Tail rotor pitch on a helicopter is set by a slider that does not turn, and this lever passes the servo's motion to it one to one. It swings on a 4 mm shoulder screw, 6 mm long under the head; from that pivot, the slider's upright 3 mm pin stands 28 mm forward and 7 mm outboard and moves 4.5 mm either way in a straight line across, while the servo's link hangs 28 mm aft and 7 mm outboard on a shoulder screw whose M3 thread, 4 mm long, comes up from below. The servo can push with 150 N, turning links pass 7.5 mm outboard of the pivot, play shows at once in the steering, and 300 are needed a year.

Both arms are 28 mm, so the lever swings about 9° each way. The slider's pin runs straight while the lever's end runs on an arc. Worked out at both ends of travel, the pin shifts up to 1.5 mm along the arm. A slot 6.4 mm long gives it 1.7 mm each way, and its width of 3.08 mm keeps the play small.

The middle is cranked inboard, so its outer edge stays within 5 mm of the pivot, clear of the turning links.

I mill it from 7075 flat bar, 5.8 mm thick, so it turns freely under the 6 mm shoulder. The M3 thread for the link's screw is cut straight into the arm.

At the pivot 150 N × 28 mm = 4.2 N m bends a section about 9.5 mm high, less the 4 mm hole. That is about 55 MPa.

The part in build123d (millimetres):

```python
"""Pitch lever."""

from build123d import *

LINK_T = 5.8
LEVER = 28
LEVER_SET = 7
Z = Vector(0, 0, 1)


def turned(points, plane=Plane.XY, mode=Mode.ADD):
    """A revolve of (radius, height) points about the plane's normal."""
    outline = Face(Wire.make_polygon([plane.from_local_coords((r, 0, z)) for r, z in points]))
    revolve(outline, Axis(plane.origin, plane.z_dir), mode=mode)


def bore(at, way, d, depth, lead=0, point=False):
    """A hole from a face, with a lead-in chamfer, and a flat floor or a drill's point."""
    mouth = [(d / 2 + lead, 0), (d / 2, lead)] if lead else [(d / 2, 0)]
    turned([(0, 0), *mouth, (d / 2, depth), (0, depth + 0.3 * d * point)], Plane(Vector(at), z_dir=way), Mode.SUBTRACT)


def rounded(points, radius):
    """A polygon with round corners: one radius for all, or one for each."""
    face = Face(Wire.make_polygon(points))
    if face.normal_at().Z < 0:
        face = Face(Wire.make_polygon(points[::-1]))
    for point, r in zip(points, radius if isinstance(radius, list) else [radius] * len(points)):
        if r:
            face = face.fillet_2d(r, [face.vertices().sort_by_distance((*point, 0))[0]])
    return face


def mirrored(half):
    """A whole outline from the half with positive first coordinates."""
    return [*half, *((-a, b) for a, b in reversed(half) if a)]


with BuildPart() as lever:
    with BuildSketch():
        half = [(0, -4), (LEVER - 6, -LEVER_SET - 3.4), (LEVER + 5, -LEVER_SET - 3.4), (LEVER + 5, 3.4 - LEVER_SET), (LEVER - 4, 3.4 - LEVER_SET), (0, 5)]
        add(rounded(mirrored(half), [20, 8, 3, 3, 8, 6, 8, 3, 3, 8]))
        with Locations((-LEVER, -LEVER_SET)):
            SlotOverall(6.4, 3.08, mode=Mode.SUBTRACT)
    extrude(amount=LINK_T)
    bore((0, 0, LINK_T), -Z, 4, LINK_T, 0.3)
    bore((LEVER, -LEVER_SET, 0), Z, 3, LINK_T)

result = lever.part
```
